The servo's lead leaves through a notch in the end wall of the bottom cover, and a tug on it must not reach the solder joints. Design the piece that fills the notch.

Datum: the notch's floor and the wall's outer face. The notch is 4.8 mm wide and the wall 3 mm thick. The next housing part closes it at 5.1 mm height. The lead is three cores of 1.2 mm side by side. Its middle crosses the outer face 1.25 mm above the floor, falling outward at 12 degrees. Nothing may stand out past that face, because the servo is tilted through a tight cut-out.

Inside, a circuit board ends at the wall with its top 1.3 mm above the floor. That end should be kept from lifting. Expect oil, fuel and vibration; we build 1,500 a year.

Rubber can grip the lead and close the notch in one piece. I choose NBR for the oil and fuel, moulded round a loose core that forms the sloping passage.

The body is as wide as the notch, 4.8 mm, and 2.5 mm deep, so its outer end lies 0.5 mm inside the wall's outer face. It is 5.8 mm high in a 5.1 mm opening. Closing the housing squeezes it by 0.7 mm, about 12%, onto the cores over those 2.5 mm. The passage is a flat slot of 3.6 x 1.2 mm, the size of the three cores, so there is no slack to take up.

A body as deep as the wall would miss the rule that nothing stands out past it. Rubber keeps its volume, and the squeeze would displace 4.8 x 3 x 0.7 = 10 mm³. The gaps round the cores take about 2 mm³; if half of the rest goes outward, 4 mm³ over some 20 mm² of end face makes a bulge of 0.2 mm on average, and more in the middle. Hence the 0.5 mm. At 2.5 mm depth the squeeze displaces 8.4 mm³ and the gaps take 1.6 mm³, so the same sum gives 3.4 mm³ and 0.17 mm. Even twice that in the middle, 0.34 mm, stays inside the face.

Friction alone might let the lead creep, so a flange 1 mm thick stands behind the wall, 0.6 mm wider than the notch on each side. With the lead bonded in, a pull goes through the flange to the wall. The flange starts 1.3 mm up, on top of the board, and keeps its end down. A cut-out lets it stand astride the cores.

The part in CadQuery (millimetres):

```python
"""Grommet. x = 0 is the outside of the case; z = 0 is the floor of the notch."""

import math
import cadquery as cq

CASE_L = 36
LOW_SEAM_Z = 5.8
BOARD_ROOM_FRONT, FLOOR_T = 15, 0.7
BOARD_T = 0.8
MAT_T = 0.5
LEAD_D = 1.2
LEAD_Z, LEAD_FALL = 1.95, 12  # the lead leaves low and falling, so that the servo tilts lead first into a cut-out of 36.3 in a 2 mm plate
NOTCH_W, GROMMET_SQUEEZE = 4.8, 0.7  # the middle case squeezes the grommet onto the lead
GROMMET_SETBACK = 0.5  # the squeezed rubber bulges into this room and not out of the case
GROMMET_FLANGE, GROMMET_FLANGE_T = 0.6, 1  # the flange takes a pull on the lead to the wall, and holds the board's end down
END_WALL = CASE_L / 2 - BOARD_ROOM_FRONT
LEAD_SLOT = (3 * LEAD_D, LEAD_D)
LEAD_AXIS = (math.cos(math.radians(LEAD_FALL)), 0, -math.sin(math.radians(LEAD_FALL)))


def lead_passage(reach):
    """The lead's way through the grommet, to each side of the case's end face."""
    plane = cq.Plane(origin=(0, 0, LEAD_Z - FLOOR_T), xDir=(0, 1, 0), normal=LEAD_AXIS)
    return cq.Workplane(plane).slot2D(*LEAD_SLOT).extrude(reach, both=True)


height, board = LOW_SEAM_Z - FLOOR_T + GROMMET_SQUEEZE, MAT_T + BOARD_T
ahead = (False, True, False)

body = cq.Workplane("XY", origin=(-END_WALL, 0, 0)).box(
    END_WALL - GROMMET_SETBACK, NOTCH_W, height, centered=ahead
)

# The flange stands on the board, astride the lead
flange_plane = cq.Workplane("XY", origin=(-END_WALL - GROMMET_FLANGE_T, 0, board))
flange = flange_plane.box(
    GROMMET_FLANGE_T, NOTCH_W + 2 * GROMMET_FLANGE, height - board, centered=ahead
).cut(
    cq.Workplane("XY", origin=(-END_WALL - GROMMET_FLANGE_T, 0, board)).box(
        GROMMET_FLANGE_T, LEAD_SLOT[0] + 0.2, LEAD_D + 0.4, centered=ahead
    )
)

result = body.union(flange).cut(lead_passage(2 * END_WALL))
```
